- The left front foot of a 45 kg exercise machine: it stands on the floor and closes the end of a stabiliser tube.
- Tube: flat oval steel, 70 mm wide and 40 mm high, lying across the machine. Its centre is 38 mm above the floor and its end is 292 mm from the machine's middle.
- The tube has a Ø3.4 pilot hole in its underside, 31.8 mm in from the end, for a 4.2 mm tapping screw.
- Room along the tube: a bracket begins 112 mm from the middle.
- Load: about 450 N in use. The machine is also tipped forward over its front feet to move it.
- Must not mark floors or show a sharp edge to bare feet.
- 20,000 a year.

Polypropylene suits this: tough, kind to floors and cheap to mould. The cap is a socket, 80 mm long, that takes 62 mm of the tube.

A deep socket needs draft, 0.6° here. That would leave the tube sloping in it, so the sole has the same draft: the cap sits tilted by 0.6° and both tube and sole lie flat.

Under the tube there are 18 mm to fill. Solid plastic would sink, so I core it into three pockets over a 3 mm sole, with upright ribs between them to carry the load.

The screw goes in from below. Its head passes a 9 mm hole in the sole and clamps the thin floor under the tube, well clear of the ground.

The front lower edge is bevelled, 15 mm back and 24 mm high, so the machine rolls over it when tipped. The top corners have a 24 mm radius.

Left square, the edges round the closed end, the mouth and the raised oval on top would be sharp to bare feet. So the closed end has a 2 mm radius all round, and the outer edge of the mouth and the oval 1 mm. The mould parts about 1 mm in from the mouth, where these radii end.

The model, in CadQuery:

```python
"""Left front cap. z = 0 is its mouth, 230 mm from the machine's middle; y = 0 is the sole there, and the finished cap's toe points to -x."""

from math import radians, tan
import cadquery as cq

OVAL_TUBE = (70, 40, 1.5, 20)
FOOT_Z = 38
CAP_LENGTH = 80
CAP_HALF = 39
CAP_TOP = 63
CAP_SCREW = 30
CAP_WALL = 3
CAP_DRAFT = 0.6
END_ROUND = 2  # for bare feet, like the next
EDGE_ROUND = 1


def inset(points, by):
    """The corners of an anticlockwise polygon, moved in."""
    points = [cq.Vector(*p[:2]) for p in points]
    sides = [(b - a).normalized() for a, b in zip(points, points[1:] + points[:1])]
    normals = [cq.Vector(-s.y, s.x) for s in sides]
    return [p + (m + n) * (by / (1 + m.dot(n))) for p, m, n in zip(points, normals[-1:] + normals, normals)]


def outline(corners, by=0):
    """The wire around anticlockwise corners (x, y, radius), moved in."""
    points = inset(corners, by)
    wire = cq.Wire.makePolygon(points, close=True)
    for p, corner in zip(points, corners):
        vertex = min(wire.Vertices(), key=lambda v: (v.Center() - p).Length)
        wire = wire.fillet2D(max(corner[2] - by, 0.5), [vertex])
    return wire


def oblong(x0, y0, x1, y1, radius):
    return [(x0, y0, radius), (x1, y0, radius), (x1, y1, radius), (x0, y1, radius)]


def tier(corners, levels):
    """A drafted body through levels (inset, height)."""
    wires = [outline(corners, by).moved(cq.Location(cq.Vector(0, 0, z))) for by, z in levels]
    return cq.Workplane(obj=cq.Solid.makeLoft(wires, True))


def beyond(z):
    """The space outside the sloping end of the cap."""
    return cq.Workplane(cq.Plane((0, 32, z), (1, 0, 0), (0, 1, 3))).rect(200, 200).extrude(50)


def cap_form():
    """A foot cap's outside: x across the tube, y up, z outward. A front cap's toe is bevelled, for tipping the trainer."""
    toe = [(CAP_HALF - 15, 0, 3), (CAP_HALF, 24, 3)]
    corners = [(-CAP_HALF, 0, 3), *toe, (CAP_HALF, CAP_TOP, 24), (-CAP_HALF, CAP_TOP, 24)]
    pad = (
        cq.Workplane(cq.Plane((0, CAP_TOP + 1.2, 0), (1, 0, 0), (0, 1, 0.012)))
        .ellipse(15, 56)
        .extrude(-3)
        .cut(cq.Workplane("XY", origin=(0, 0, 0.2)).rect(200, 200).extrude(-100))  # a hair behind the mouth, so that the rounded edges cross cleanly
        .edges()
        .fillet(EDGE_ROUND)
    )
    return (
        tier(corners, [(0, 0), (CAP_LENGTH * tan(radians(CAP_DRAFT)), CAP_LENGTH)])
        .cut(beyond(CAP_LENGTH))
        .faces("<Z")
        .edges()
        .fillet(EDGE_ROUND)
        .faces(">Z or |(0,1,3)")  # the closed end's upright and sloping faces
        .edges()
        .fillet(END_ROUND)
        .union(pad)
    )


def foot_cap():
    """Sole and socket floor have the same draft, so the cap sits tilted by it with both lying flat."""
    (w, h), depth = OVAL_TUBE[:2], CAP_LENGTH - CAP_WALL
    taper = depth * tan(radians(CAP_DRAFT))
    pocket = oblong(11, 3, 35.5, FOOT_Z, 1)
    toe = [(11, 3, 1), (22.3, 3, 1), (35.5, 24.5, 1), *pocket[2:]]
    rooms = (
        cq.Workplane("XY", origin=(0, FOOT_Z + taper, 0))
        .slot2D(w + 2 * taper, h + 2 * taper)
        .workplane(offset=depth)
        .slot2D(w, h)
        .loft(ruled=True)
    )
    for corners in (toe, oblong(-8, 3, 8, 15.3, 1), [(-x, y, r) for x, y, r in pocket[::-1]]):
        rooms = rooms.union(tier(corners, [(0, 0), (taper, depth)]))
    return cap_form().cut(rooms.cut(beyond(CAP_LENGTH - 3.2)))


body = foot_cap().mirror("YZ")

result = (
    body.copyWorkplane(cq.Workplane("XZ", origin=(0, 0, CAP_SCREW)))
    .cboreHole(4.5, 9, 6, 20)
)
```
